This layer is both bearing and spring of a micro rotor: it lets a 5.8 mm disc feather about a centre fixed to the shaft. Take the shaft axis as datum, X along the blades.

Stiff skins lie above and below. They leave it bare at two hub hinges on the X axis, from x = 1.35 to 2.25 each side and 0.27 mm wide, and at two rod-seat hinges at y = ±2.1, 1.0 mm long and 0.3 mm wide. Each hinge bends by ±11.4° once a turn, and all four together should stay below 0.05 N mm/rad.

The shaft is 0.69 mm. Rod tenons of 0.55 × 0.235 mm pass through at y = ±2.55. The skins of the centre T (bar 4.5 × 0.6 mm on -Y, stem 2.4 mm wide to y = 1.05) have a slot of 1.1 × 0.3 mm along X for glue. The lower skin also runs out under the blades' leading edges, on +X from y = -0.9 to about 1, as far as x = 19.5. Lift is 0.024 N. Making the stack takes an hour at 120 °C. We build 20 rotors a year.

Four hinges must bend every turn without play, so disc, T and seats are one sheet, joined only at those four bridges. Oriented, heat-stabilised PET of 0.0203 mm bears the 120 °C cure. At 11.4° the hub bridges see 4,200 × 0.0203 × 0.199 / 0.54 = 31 MPa from the bend. Lift, if both blades share it, puts 0.012 N across each and adds 0.012 × 0.135 / (0.9 × 0.0203² / 6) = 26 MPa. That makes 57 MPa, under a yield near 100. But full feather takes lift from one blade and gives it to the other. With all 0.024 N on one blade, about 13.6 mm out, and the bridges' centres 3.6 mm apart, one bridge takes 0.012 + 0.024 × 13.6 / 3.6 = 0.10 N, or about 220 MPa before any bend. So with the motor's can clamped, the film as drawn fails at full feather under full lift. Thicker film can't mend that, as the stiffness limit leaves room for less than a tenth more. The hub must get pivots on the X axis, free of play, that take this load off the film. Until then the can is held steady and not knocked at speed, and full feather is tried only by hand, with the motor off. Each bridge has EI/L of about 0.01 N mm/rad, so four make 0.04, inside the limit.

Every other link between them is cut away by laser. Channels of 0.15 mm part the T from the disc, and slits of the same width free both sides of each seat. A 0.8 mm hole clears the shaft, so the film doesn't have to locate it. The 1.1 × 0.3 mm slot continues through for the glue. Mortises of 0.65 × 0.265 mm pass the tenons.

The sheet also runs out under the leading edges, to fill the stack between the skins there.

The model, in OpenSCAD:

```openscad
/* Rotor film. */

$fn = 96;

FACE = 0.095;
FILM = 0.0203;
BOND = 0.0125;  // epoxy sheet adhesive, tacked to each face and cut with it, so that none lies on a flexure
STACK = 2 * (FACE + BOND) + FILM;
HINGE_GAP = 0.27;
SEAT_GAP = 0.3;
CHANNEL = 0.15;  // one pass of the laser
CORNER_R = 0.08;  // in openings that the laser goes round
PLATE_D = 5.8;
BAR_LENGTH = 4.5;
BAR_WIDTH = 0.6;
STEM_WIDTH = 2.4;
STEM_LENGTH = 1.05;
FILM_HOLE = 0.8;  // clears the shaft
KEYWAY_LENGTH = 1.1;  // across the shaft: the glue runs through it and keys the T
KEYWAY_WIDTH = 0.3;
ROTOR_LEVER = 2.1;
SEAT_WIDTH = 1.0;
ROD_R = 2.55;  // from the shaft's axis to a rod's film
TENON_PLAY = 0.03;
MORTISE_LENGTH = 0.65;  // its round corners centre the tenon
ROTOR_D = 39.0;
ROOT_X = 2.8;
ROOT_LEAD = 0.8;
ROOT_TRAIL = -0.5;
TIP_R = 1.0;
TIP_Y = 0.2;
TIP_ANGLE = -50;
BELLY_X = 11.2;
BELLY_Y = -4.4;
NECK_R = 0.3;  // a sharp neck would overstress phenolic under the blade's pull
SPAR_Y = -0.9;  // its rear edge

function arc(centre, r, from, to, steps = $fn) =
    [for (i = [0:steps]) let (a = from + (to - from) * i / steps) centre + r * [cos(a), sin(a)]];

// The centre of the circle through three points.
function circumcentre(a, b, c) =
    let (p = b - a, q = c - a)
    a + [q.y * (p * p) - p.y * (q * q), p.x * (q * q) - q.x * (p * p)] / (2 * cross(p, q));

module rounded_rectangle(length, width, r) {
    offset(r = r)
        square([length - 2 * r, width - 2 * r], center = true);
}

// A slit from one flexure to the other, round a limb of the T.
module channel(width, reach) {
    intersection() {
        difference() {
            rounded_rectangle(width + 2 * CHANNEL, 2 * (reach + CHANNEL), CHANNEL);
            square([width, 2 * reach], center = true);
        }
        translate([-PLATE_D / 2, -HINGE_GAP / 2])
            square(PLATE_D);
    }
    for (side = [-1, 1])
        translate([side * (width + CHANNEL) / 2, -HINGE_GAP / 2])
            circle(d = CHANNEL);
}

module hub_channels() {
    channel(STEM_WIDTH, STEM_LENGTH);
    rotate(180)
        channel(BAR_LENGTH, BAR_WIDTH);
}

module keyway() {
    hull()
        for (side = [-1, 1])
            translate([side * (KEYWAY_LENGTH - KEYWAY_WIDTH) / 2, 0])
                circle(d = KEYWAY_WIDTH);
}

// The slits on both sides of each seat, from its flexure out through the rim.
module seat_slits(lever) {
    root = lever - SEAT_GAP / 2;
    for (x = [-1, 1], y = [-1, 1])
        hull()
            for (end = [root, PLATE_D / 2])
                translate([x * (SEAT_WIDTH + CHANNEL) / 2, y * end])
                    circle(d = CHANNEL);
}

module mortises() {
    for (side = [-1, 1])
        translate([0, side * ROD_R])
            rounded_rectangle(MORTISE_LENGTH, STACK + TENON_PLAY, CORNER_R);
}

// The blade on +X, from inside the plate's rim.
module blade_outline() {
    tip = [ROTOR_D / 2 - TIP_R, TIP_Y];
    shoulder = tip + TIP_R * [cos(TIP_ANGLE), sin(TIP_ANGLE)];
    root = [ROOT_X, ROOT_TRAIL];
    centre = circumcentre(root, [BELLY_X, BELLY_Y], shoulder);
    from = root - centre;
    to = shoulder - centre;
    belly = arc(centre, norm(from), atan2(from.y, from.x), atan2(to.y, to.x));
    polygon(concat(
        [[ROOT_X - NECK_R, ROOT_LEAD]],
        belly,
        [for (i = [1:$fn]) arc(tip, TIP_R, TIP_ANGLE, 90)[i]]
    ));
}

module rotor_outline() {
    offset(r = -NECK_R)
        offset(delta = NECK_R) {
            circle(d = PLATE_D);
            for (turn = [0, 180])
                rotate(turn)
                    blade_outline();
        }
}

// What lies behind the spar of the blade on +X.
module cambered_area() {
    translate([PLATE_D / 2, SPAR_Y + BELLY_Y])
        square([ROTOR_D / 2, -BELLY_Y]);
}

module spar_outline() {
    difference() {
        rotor_outline();
        for (turn = [0, 180])
            rotate(turn)
                cambered_area();
    }
}

linear_extrude(FILM)
    difference() {
        spar_outline();
        hub_channels();
        keyway();
        seat_slits(ROTOR_LEVER);
        mortises();
        circle(d = FILM_HOLE);
    }
```
